This part holds the upper ends of a lead screw and guide rod in a prosthetic hand's finger drive. Measure from the chassis seat behind it, the screw's axis and the underside.
The screw's axis is 8.9 mm in front of the seat; its 4 mm journal runs in a bush 5.5 mm outside and 4 mm long, and a 9 mm thrust bearing presses up on the underside with 380 N. The 4 mm rod stands 17.9 mm in front and 2 mm toward the index side, and pushes sideways with about 145 N. A yoke on the rod rises to 6.2 mm, where it must be stopped. The leg of the cover's hoop stands 22.4 to 26.6 mm in front of the seat, from 2.7 mm on the index side of the screw's axis to 4.3 mm on the other, and must be held down at the same height. Two finger cranks pass 3 mm either side of the rod's axis, down to 7.6 mm on the index side and 5.1 mm on the other. At 10 mm up they sweep from 10.2 to 18.1 mm in front of the seat on the index side, and from 7.7 to 20 mm on the other. The chassis seat is a pocket 0.4 mm deep and 10.1 mm high, between finger mounts that stand 8.5 mm from the screw's axis on the index side and 4.5 mm on the other. It offers M2.5 screw holes at -5.2 (index side) and 1.8 mm, 2.2 and 7.8 mm up. Yearly need: 300.

The thrust acts 8.9 mm in front of the seat and tries to peel the part off the chassis, so the root decides the design. It is 11.8 mm wide and 10 mm thick. Four M2.5 screws in two rows, at about 1 kN each, clamp it with 4,000 / 118 = 34 MPa. The thrust takes 380 × 8.9 / 197 = 17 MPa off its edge and the rod's push another 11 MPa, so the joint stays shut.

Milled 6061-T6 is enough at these stresses. A nose 7.2 mm wide reaches out to the rod, and on 2.5 mm over the hoop's leg. Its underside is cut up to 6.2 mm, which makes it the yoke's stop. Rebates with 0.25 mm of play let the cranks pass, and leave only 0.7 mm beside the rod's bore; this is the weak spot.

The rod slides in its bore, so the chassis alone sets the distance to the drive's lower end. A 1.5 mm hole lets oil down to the bearing.

CAD program (OpenSCAD, mm):

```openscad
// Bearing plate, drawn where it stands in the hand.
//
// The chassis seat is at x = -8.4, the screw's axis at y = 5 and the underside at z = 80.8; +x runs forward from the seat, -y toward the index side.

$fn = 96;
eps = 0.01;

LEAD_IN = 0.3;
MIDDLE = 1;
RING = 2;
FINGER_PITCH = 18;
FINGER_Y = [for (k = [0:3]) 3 + (k - 1.5) * FINGER_PITCH];
KNUCKLE_X = 0.5;
KNUCKLE_Z = [103.5, 100, 97.5, 94];
LEAN = 20;
KNUCKLE_RANGE = [-40, 50];
DOWEL_FIT = 0.02;
DRIVE_CRANK = 9.5;
DRIVE_CRANK_AT = 78;
DRIVE_LUG_W = 12;
DRIVE_LINK_L = 14;
CHASSIS_X = -8;
KEY_DEPTH = 0.4;
SMALL_THREAD = 4.8;
SCREW_AT = [0.5, 5];
ROD_AT = [9.5, 3];
ROD_D = 4;
DRIVE_BUSH = [4.03, 5.5, 4];
PLATE_Z = 80.8;
PLATE_T = 10;
PLATE_Y = [-2.6, 9.2];
PLATE_SCREWS_Y = [-0.2, 6.8];
PLATE_ROWS = 5.6;
PLATE_FRONT = 4.7;
PLATE_NOSE = [16.5, 7.2];  // the nose, its end and width, holds the rod and the cover's hoop
OIL_HOLE = 1.5;
OIL_AT = [0.5, 4];
CRANK_ROOMS = [[MIDDLE, 1, 10.3, 88.2], [RING, -1.5, 12.3, 85.7]];  // rebates in the plate for two fingers' cranks: finger, from x, to x, z
CRANK_PLAY = 0.25;
PULL_X = 9;
HEAD_BELOW = 4;
KEY_X = CHASSIS_X - KEY_DEPTH;

function polar(r, angle, centre = [0, 0]) = centre + r * [cos(angle), sin(angle)];

// A point of the side view, at an angle from upright toward the palm.
function leaning(r, angle, centre = [0, 0]) = polar(r, 90 - angle, centre);

// The height of a drive link's lower pin above the knuckle, at this turn of the knuckle from the pinch.
function pull_z(knuckle) =
    let (p = leaning(DRIVE_CRANK, LEAN + DRIVE_CRANK_AT + knuckle))
    p.y - sqrt(pow(DRIVE_LINK_L, 2) - pow(PULL_X - KNUCKLE_X - p.x, 2));

GRIP_RANGE = [for (a = KNUCKLE_RANGE) pull_z(0) - pull_z(a)];
PULL_Z = [for (z = KNUCKLE_Z) z + pull_z(0)];
SEAT_Z = [for (z = PULL_Z) z - HEAD_BELOW];
YOKE_TOP = SEAT_Z[1];
NOSE_Z = YOKE_TOP - GRIP_RANGE[0];

// The arc that rounds corner p between its neighbours a and b.
function corner_arc(a, p, b, r) =
    let (
        u = (p - a) / norm(p - a),
        v = (b - p) / norm(b - p),
        turn = atan2(u.x * v.y - u.y * v.x, u * v),
        way = sign(turn),
        start = p - u * r * tan(abs(turn) / 2),
        centre = start + way * r * [-u.y, u.x],
        first = atan2(u.y, u.x) - way * 90,
        steps = ceil($fn * abs(turn) / 360)
    )
    [for (i = [0:steps]) polar(r, first + turn * i / steps, centre)];

// A polygon of [x, y] or [x, y, corner radius].
module outline(corners) {
    n = len(corners);
    points = [for (c = corners) [c[0], c[1]]];
    polygon([
        for (i = [0:n - 1])
            each len(corners[i]) > 2
                ? corner_arc(points[(i + n - 1) % n], points[i], points[(i + 1) % n], corners[i][2])
                : [points[i]]
    ]);
}

// A bore downward from z = 0, with its lead-in.
module seat(d, depth, lead = LEAD_IN) {
    rotate_extrude()
        polygon([[0, eps], [d / 2 + lead, eps], [d / 2 + lead, 0], [d / 2, -lead], [d / 2, -depth], [0, -depth]]);
}

// A place whose z points down.
module from_below(point, z) {
    translate([point.x, point.y, z]) rotate([180, 0, 0]) children();
}

PITCHES = [[2, 0.4], [2.5, 0.45], [3, 0.5], [4, 0.7]];

// A blind metric thread downward from z = 0, with its drilled run-out.
module tapped_hole(d, depth) {
    pitch = lookup(d, PITCHES);
    core = (d - pitch) / 2;
    end = depth + 2 * pitch;
    rotate_extrude()
        polygon([[0, eps], [d / 2, eps], [d / 2, -depth], [core, -depth], [core, -end], [0, -end - core / tan(59)]]);
}

PLATE_SCREWS = [for (way = [-1, 1], y = PLATE_SCREWS_Y) [y, PLATE_Z + (PLATE_T + way * PLATE_ROWS) / 2]];

// A place in the view from the palm, its z pointing toward +x or -x.
module facing(x, point, way = 1) {
    translate([x, point[0], point[1]]) rotate([0, 90 * way, 0]) children();
}

module bearing_plate_sketch() {
    y0 = PLATE_Y[0];
    y1 = PLATE_Y[1];
    end = PLATE_NOSE[0];
    n0 = ROD_AT.y - PLATE_NOSE[1] / 2;
    n1 = ROD_AT.y + PLATE_NOSE[1] / 2;
    outline([
        [KEY_X, y0], [-1, y0, 2], [1.5, n0, 3], [end, n0, 2], [end, n1, 2],
        [PLATE_FRONT, n1, 2.1], [PLATE_FRONT - 1.5, y1, 2.8], [KEY_X, y1]
    ]);
}

// What is cut from under the nose, where the yoke rises.
module nose_room_sketch() {
    y0 = PLATE_Y[0] - 2;
    y1 = PLATE_Y[1] + 2;
    end = PLATE_NOSE[0] + 3;
    outline([[PLATE_FRONT - 2.2, y0], [end, y0], [end, y1], [PLATE_FRONT, y1], [PLATE_FRONT, SCREW_AT.y - 0.8, 4]]);
}

module crank_room_sketch(room) {
    x0 = room[1];
    x1 = room[2];
    y = FINGER_Y[room[0]];
    half = DRIVE_LUG_W / 2 + CRANK_PLAY;
    outline([[x0, y - half, 2.1], [x1, y - half, 2.1], [x1, y + half, 2.1], [x0, y + half, 2.1]]);
}

top = PLATE_Z + PLATE_T;

difference() {
    translate([0, 0, PLATE_Z]) linear_extrude(PLATE_T) bearing_plate_sketch();
    translate([0, 0, PLATE_Z - eps]) linear_extrude(NOSE_Z - PLATE_Z + eps) nose_room_sketch();
    for (room = CRANK_ROOMS)
        translate([0, 0, room[3]]) linear_extrude(top - room[3] + eps) crank_room_sketch(room);
    from_below(SCREW_AT, PLATE_Z) seat(DRIVE_BUSH[1], DRIVE_BUSH[2]);
    translate([OIL_AT.x, OIL_AT.y, PLATE_Z - eps]) cylinder(d = OIL_HOLE, h = PLATE_T + 2 * eps);
    from_below(ROD_AT, NOSE_Z) seat(ROD_D + DOWEL_FIT, top - NOSE_Z + eps);
    for (point = PLATE_SCREWS)
        facing(KEY_X, point, -1) tapped_hole(2.5, SMALL_THREAD);
}
```
